On the air side of each pump diaphragm, a plate clamps the rubber's centre and meets the stroke stop. Take its rubber-side face and axis as datum. The rubber pad is 3.2 mm thick with a 25.4 mm hole, and its sealing bead is pressed into a groove of the opposite plate between radii 17.5 and 23.5 mm. Through the hole, a 25 mm spigot bears on this plate. A 9.5 mm stud passes through the middle, and a 20 mm disc spring presses on the back. At the end of each stroke a fixed sleeve, with an end face from 21 to at least 30.6 mm diameter, strikes the back with up to 9.1 kN. A housing wall lies 4.1 mm behind that sleeve face. The rubber rolls outside the clamp, and the air can be damp. Production needs 8,000 a year.

This is a flat clamp with a rim that mustn't cut rubber. A blanked and pressed disc of 2.5 mm S355 steel does it cheaply at 8,000 a year, and zinc plating protects it from damp air.

The rubber face stays flat to 27 mm radius, 3.5 mm beyond the bead's groove, so the whole seal is backed. Outside that, the rim bends away from the rubber to a 65 mm diameter. Its back drops about 1.7 mm, which leaves 2.4 mm to the housing wall at the stop.

The spigot backs the plate where the sleeve strikes. Their faces overlap between radii 10.5 and 12.5 mm, so 9.1 kN over 145 mm² gives 63 MPa of compression. The 9.8 mm hole clears the stud.

The part in CadQuery (millimetres):

```python
"""Inner plate. The back lies at z = 0; the rubber-side face, the brief's datum, lies at z = 2.5 and looks along +z."""

import math

import cadquery as cq

INNER_R, INNER_T, INNER_FLAT_R, INNER_BEND_R, INNER_BEND, STUD_HOLE = 32.5, 2.5, 27, 10, 35, 9.8


def bend_point(radius, angle):
    """A point on the bend of the inner plate, at an angle from the end of the flat."""
    a = math.radians(angle)
    return (INNER_FLAT_R + radius * math.sin(a), -INNER_BEND_R + radius * math.cos(a))


outer_bend_r = INNER_BEND_R + INNER_T

plate = (
    cq.Workplane("XZ")
    .moveTo(STUD_HOLE / 2, INNER_T)
    .lineTo(INNER_FLAT_R, INNER_T)
    .threePointArc(bend_point(outer_bend_r, INNER_BEND / 2), bend_point(outer_bend_r, INNER_BEND))
    .lineTo(*bend_point(INNER_BEND_R, INNER_BEND))
    .threePointArc(bend_point(INNER_BEND_R, INNER_BEND / 2), (INNER_FLAT_R, 0))
    .lineTo(STUD_HOLE / 2, 0)
    .close()
    .revolve(360, (0, 0, 0), (0, 1, 0))
)

result = plate.intersect(cq.Workplane("XY").circle(INNER_R).extrude(2 * INNER_T, both=True))
```
